- Joins a swivel castor to the beam that carries it, under a mobile robot. The beam can't sit over the castor's axis, so this part bridges the offset.
- Datum: the castor's swivel axis, x forward, y outboard.
- Below: the castor's 60 x 60 mm top plate, 2 mm thick, four M6 x 8 screws on a 48 mm square, driven from below.
- Above: the beam, 34 mm wide, its middle at y 22. Two M6 screws come down through it at x ±9 and reach 6 mm past its underside.
- The part moves in an opening of the chassis that runs from x -46 to 36 and y -32 to 32.
- Load: size it for the castor's rated 400 N, upward at its wheel, which trails the swivel axis by 23 mm and can swing to any side.
- Dusty indoor floors, in unheated halls where bare steel can rust.
- Needed: 300 a year.

Both sets of screws end in this part, and there is no room for nuts between castor and beam. A plain plate with six M6 threads does the job.

I choose 6.35 mm mild steel. Each screw reaches 6 mm in, so it gets a full diameter of thread and stops short of the far face. Aluminium would give weaker threads at that depth.

With the wheel swung inboard, the castor's 400 N acts 22 + 23 = 45 mm from the beam's screws, which makes 18 N m. Across that line, less the two holes, the plate bends with about 56 MPa, far below the 235 MPa of the steel.

The outline is 60 x 60 mm, matching the castor's own plate and leaving 2 mm to the opening at each side. Corners are rounded to 6 mm. It is laser-cut, drilled and tapped, then tumbled and zinc plated against rust.

The part in FreeCAD (millimetres):

```python
"""Castor mount."""

import FreeCAD as App
import Part
from FreeCAD import Vector

STEEL_THICK = 6.35
CASTOR_PITCH = 48
FRONT_CASTOR = (168, 96)
CARRIER_Y = 118
MOUNT = 60
MOUNT_SCREW_X = 9


def grid(pitch, at=(0, 0)):
    """The corners of a rectangular hole pattern."""
    return sorted({(at[0] + i * pitch[0] / 2, at[1] + k * pitch[1] / 2) for i in (-1, 1) for k in (-1, 1)})


MOUNT_TAPS = {6: [*grid((CASTOR_PITCH, CASTOR_PITCH)), *grid((2 * MOUNT_SCREW_X, 0), (0, CARRIER_Y - FRONT_CASTOR[1]))]}


def holes(d, points):
    """Round holes through the plate."""
    return [Part.makeCylinder(d / 2, STEEL_THICK + 2, Vector(x, y, -1)) for x, y in points]


def tapped_holes(taps):
    return [hole for d, points in taps.items() for hole in holes(d, points)]


mount = Part.makeBox(MOUNT, MOUNT, STEEL_THICK, Vector(-MOUNT / 2, -MOUNT / 2, 0))
corners = [e for e in mount.Edges if e.BoundBox.ZLength > STEEL_THICK / 2]
mount = mount.makeFillet(6, corners)
mount = mount.cut(tapped_holes(MOUNT_TAPS))

result = mount
Part.show(result)
```
